A limp lower leg must be kept upright while a machine turns the pedals. Design the plate that lies beside and behind the right calf and takes the strap.

It is fixed to a flat stay, 26 wide, that runs up on the inner side of the leg; the plate lies on the stay's outer face, toward the calf. Heights are from the stay's lower pivot. The stay has a slot 5.5 wide from 100 to 238, and the plate must slide in it without tools and not turn. Two M5 thumb nuts are on the stay's other side, the lower at 112 in a low setting.

The strap is 40 wide and 2 thick, at 206 in that setting. It must pull on both the side and the back of the calf. A 5 mm foam pad will line the plate. Sideways pull on the strap: 100 N. The plate should be light, because an empty pedal has to hang toe up. 200 a year.

Weight above the pedal's pin works against the toe-up hang, so I use 3 mm 6061-T6, laser-cut, with a wing rolled behind the calf.

Two pressed-in M5 studs, at 112 and 155, run in the stay's slot. Two of them stop the plate from turning, and the thumb nuts clamp it at any height.

The strap pulls 51 above the upper stud: 100 × 0.051 = 5.1 N·m. Beside the stud's hole 42 mm of width is left, or 63 mm³, which gives 81 MPa against a yield of about 240. For this the flat widens from 28 at its foot to 47 at the stud.

The wing starts at 168, above the studs, and curls through 80° on a 50 mm inner radius, wide enough for a calf with its foam. Slots of 44 × 6, one in the flat and one in the wing's tip, let the strap pull from both sides. The outer corners are rounded and the plate is tumbled and coated. The inner corner, where the wing starts at 168, is drawn sharp, and the strap's pull bends the plate there: it needs a 3 mm radius before the plate is cut.

The part in CadQuery (millimetres):

```python
"""Right cuff plate: x forward from the stay's middle, y up from its lower pivot, z outward from the machine's middle.
The face that lies on the stay is at z = 103.4."""

import cadquery as cq

pedal_bearing = (15, 35, 15.9)
hub_lip = 3
recess_x = 49.5
finger_gap = 11
leg_crank_x = recess_x + finger_gap
leg_crank_t = 11.5
pedal_pivot_length = hub_lip + pedal_bearing[2]
pedal_pivot_standoff = 1
bracket_x = leg_crank_x + leg_crank_t + pedal_pivot_standoff + pedal_pivot_length
bracket_t = 5
stay_t = 6
bush_l = 7
stay_x = bracket_x + bracket_t + (bush_l - stay_t) / 2
knob_ys = (112, 155)
cuff_t = 3
cuff_r = 50
cuff_arc = 80
cuff_tip = 24
cuff_edge = 14
cuff_front = 33
cuff_from = 100
cuff_full = 150
cuff_wing = 168
cuff_to = 243
calf_strap_y = 206
strap_slot, flat_slot, tip_slot = (44, 6), 19, 12  # the calf strap's two slots: their size, and their middles from the stay's and along the wing's tip

cuff_x = stay_x + stay_t
wing_l = cuff_to - cuff_wing
bend_z = cuff_t + cuff_r  # the bend's axis, above the face on the stay

# A flat along the stay
flat = (
    cq.Workplane("XY", origin=(0, 0, cuff_x))
    .polyline([
        (-cuff_edge, cuff_from),
        (cuff_edge, cuff_from),
        (cuff_front, cuff_full),
        (cuff_front, cuff_to),
        (-cuff_edge, cuff_to),
    ])
    .close()
    .extrude(cuff_t)
    .edges("|Z").edges("<Y").fillet(10)
    .edges("|Z").edges(">X").edges("<Y").fillet(60)
    .edges("|Z").edges(">X").edges(">Y").fillet(14)
    .pushPoints([(flat_slot, calf_strap_y)])
    .slot2D(*strap_slot, angle=90)
    .cutBlind(cuff_t)
    .pushPoints([(0, y) for y in knob_ys])
    .circle(5 / 2)
    .cutBlind(cuff_t)
)

# A wing that curls behind the calf
bend = (
    cq.Workplane("YZ", origin=(-cuff_edge, 0, cuff_x))
    .moveTo(cuff_wing, 0)
    .rect(wing_l, cuff_t, centered=False)
    .revolve(cuff_arc, (0, bend_z), (1, bend_z))
)

# The wing's tip, drawn flat and then turned to the end of the bend
tip = (
    cq.Workplane("XY", origin=(0, 0, cuff_x))
    .moveTo(-cuff_edge - cuff_tip, cuff_wing)
    .rect(cuff_tip, wing_l, centered=False)
    .extrude(cuff_t)
    .edges("|Z").edges("<X").fillet(12)
    .pushPoints([(-cuff_edge - tip_slot, calf_strap_y)])
    .slot2D(*strap_slot, angle=90)
    .cutBlind(cuff_t)
    .rotate((-cuff_edge, 0, cuff_x + bend_z), (-cuff_edge, 1, cuff_x + bend_z), cuff_arc)
)

result = flat.union(bend).union(tip)
```
